A toy quadcopter is switched on and off by a small tactile switch deep in its body, and a finger must reach it from the back. Taking z up from the floor, the switch's plunger ends at z = 27.3 mm; it needs 1.6 N and moves 0.25 mm.

Above it, on the same axis, the back has a square guide. It is 8.3 mm wide at its lower end, z = 33, with corners of 2.15 mm radius there, and narrows by 1° a side to the skin at about z = 39. The part goes in from below before the back is fitted, and must not fall out upward. Moulding tolerances must never hold the switch down. Children press off-centre. The yearly number is 100,000.

ABS is stiff and moulds with a clean visible face. The cap is 8 mm square at its base and narrows upward at the guide's own 1°, so the gap stays at 0.15 mm a side and an off-centre push cannot tilt it far. It ends at z = 40, about 1 mm above the skin, and still stands proud when pressed.

A 9.6 mm flange under the guide keeps it in. The flange's top is at z = 32.5, which leaves 0.5 mm of free play upward, so the stack of tolerances cannot preload the switch.

The cap is hollow with 1.3 mm walls and top to avoid sink marks. A cross-shaped stem reaches 11.4 mm down to the plunger. Its ribs are 0.6 mm thick and 3.4 mm wide at the tip and grow toward the root for release. There they are 0.8 mm thick, about 60% of the top, which gives their faces 0.5° a side. Ribs of 1.25 mm on a top of 1 mm, twice that share, would draw a cross-shaped sink mark into the visible face, wider than the dimple. Once the plunger is at its stop, the stem takes a child's whole push, not just the switch's 1.6 N. The plunger is 2 mm across and meets 2.0 mm² of the tip, so a hard push of 50 N loads it with 25 MPa; ABS yields at about 40 MPa. A top of 1 mm would need ribs of 0.6 mm at the root and 0.4 mm at the tip, and the same push would load that tip with 35 MPa. A shallow dimple on top marks the centre.

CAD program (CadQuery, mm):

```python
"""Button. Origin on the button's axis, at floor level."""

import math
import cadquery as cq

DRAFT = 1
SLOPE = math.tan(math.radians(DRAFT))
BUTTON_W = 8
BUTTON_R = 2
BUTTON_FLANGE = 9.6
BUTTON_TOP = 40
BUTTON_WALL = 1.3
BUTTON_PLAY = 0.5  # under the collar, so that no tolerance holds the switch down
BUTTON_STEM = (3.4, 3.8, 0.6)  # a cross: width at tip and root, thickness at the tip
COLLAR_Z = 33  # the collar guides the button from here up, and its flange stops under it
BOARD_T = 0.8
BOARD_Z = 24
SWITCH = (4.2, 3.2, 1.9, 2.5)  # length, width, height of body and of plunger


def drafted_block(width, length, radius, low, high):
    """A block with round corners, of that size at `low`, that narrows by its draft toward `high` (above or below)."""
    less = SLOPE * abs(high - low)
    start = cq.Sketch().rect(width, length).vertices().fillet(radius)
    end = cq.Sketch().rect(width - 2 * less, length - 2 * less).vertices().fillet(radius - less)
    return (
        cq.Workplane("XY", origin=(0, 0, low))
        .placeSketch(start, end.moved(cq.Location(cq.Vector(0, 0, high - low))))
        .loft(ruled=True)
    )


switch_top, flange_top = BOARD_Z + BOARD_T + SWITCH[3], COLLAR_Z - BUTTON_PLAY
tip, root, thick = BUTTON_STEM
room = BUTTON_W - 2 * BUTTON_WALL

flange = (
    cq.Workplane("XY", origin=(0, 0, flange_top))
    .rect(BUTTON_FLANGE, BUTTON_FLANGE)
    .extrude(-BUTTON_WALL)
    .edges("|Z")
    .fillet(BUTTON_R + 1)
)

# stem; at the root its ribs are about 60% of the top, against sink marks
rib = (
    cq.Workplane("XY", origin=(0, 0, switch_top))
    .rect(tip, thick)
    .workplane(offset=BUTTON_TOP - BUTTON_WALL - switch_top)
    .rect(root, thick + 0.2)
    .loft(ruled=True)
)

dimple = cq.Workplane("XY", origin=(0, 0, BUTTON_TOP + 0.6)).sphere(1)

result = (
    drafted_block(BUTTON_W, BUTTON_W, BUTTON_R, flange_top, BUTTON_TOP)
    .faces(">Z")
    .edges()
    .fillet(0.8)
    .union(flange)
    .cut(drafted_block(room, room, BUTTON_R - BUTTON_WALL, flange_top - BUTTON_WALL, BUTTON_TOP - BUTTON_WALL))
    .union(rib)
    .union(rib.rotate((0, 0, 0), (0, 0, 1), 90))
    .cut(dimple)
)
```
